Where a gripper's piston rod passes through the wall of its cylinder, it needs a bearing.

- The rod is hardened and ground, 7.97 mm across. It slides 8.7 mm each way, 1.5 million cycles a year, with grease.
- The wall is aluminium, with a 12 mm seat 3 mm deep, open to the front. Hard anodising then narrows the seat by 0.03 mm. The bearing may not stand out of it.
- Directly behind the seat lies a rod seal in a gland 11.1 mm across. The bearing must keep the seal in.
- If only one jaw meets the work, the rod leans on the bearing with an estimated 21 MPa at 8 bar.
- It has to stay put at 5 to 90 °C without screws.
- 1,000 a year, fitted one at a time by hand.

A hardened rod under 21 MPa, greased and moving to and fro, suits phosphor bronze. The bush is turned and bored from bar in one chucking, so bore and outside share an axis, then faced to length.

It is 3 mm long, the full depth of the seat. Its rear face closes the gland, so the seal needs no retainer of its own. The outside is 12.01 mm, a press fit of 0.04 mm in the seat, which anodising narrows to 11.97 mm. An outside of 12.04 mm, reckoned from the seat's nominal size, would make the press 0.07 mm. That is nearly twice the most that is usual for a bush of this size. The press closes the bore by about half as much, 0.02 mm. A bore of 8 mm would thus leave the rod only 0.01 mm of play, so the bush is bored to 8.02 mm. Once pressed in, the bore is 8 mm, which leaves the rod 0.03 mm of play.

A tapered lead 0.4 mm long starts the bush straight in the seat, and 0.15 mm chamfers ease the bore's edges. Both ends are alike, so the fitter can't put it in the wrong way round.

The part in CadQuery (millimetres):

```python
"""Rod bush. Alike at both ends."""

import cadquery as cq

rod_hole_d = 8  # once the bush is pressed in
bush_seat_d = 12
seat_anodising = 0.03  # narrows the seat before the bush goes in
bush_press = 0.04  # in the anodised seat
bush_closing = 0.02  # of the bore, by the press
bush_l = 3
bush_chamfer = 0.15
bush_lead_l = 0.4


def both_sides(half):
    """The whole outline of a shape that is symmetric about X."""
    return [(x, -y) for x, y in half] + half[::-1]


inner, outer, half = (rod_hole_d + bush_closing) / 2, (bush_seat_d - seat_anodising + bush_press) / 2, bush_l / 2
bush = (
    cq.Workplane("XZ")
    .polyline(both_sides([(inner, half - bush_chamfer), (inner + bush_chamfer, half), (outer - bush_chamfer, half), (outer, half - bush_lead_l)]))
    .close()
    .revolve(360, (0, 0, 0), (0, 1, 0))
)

result = bush
```
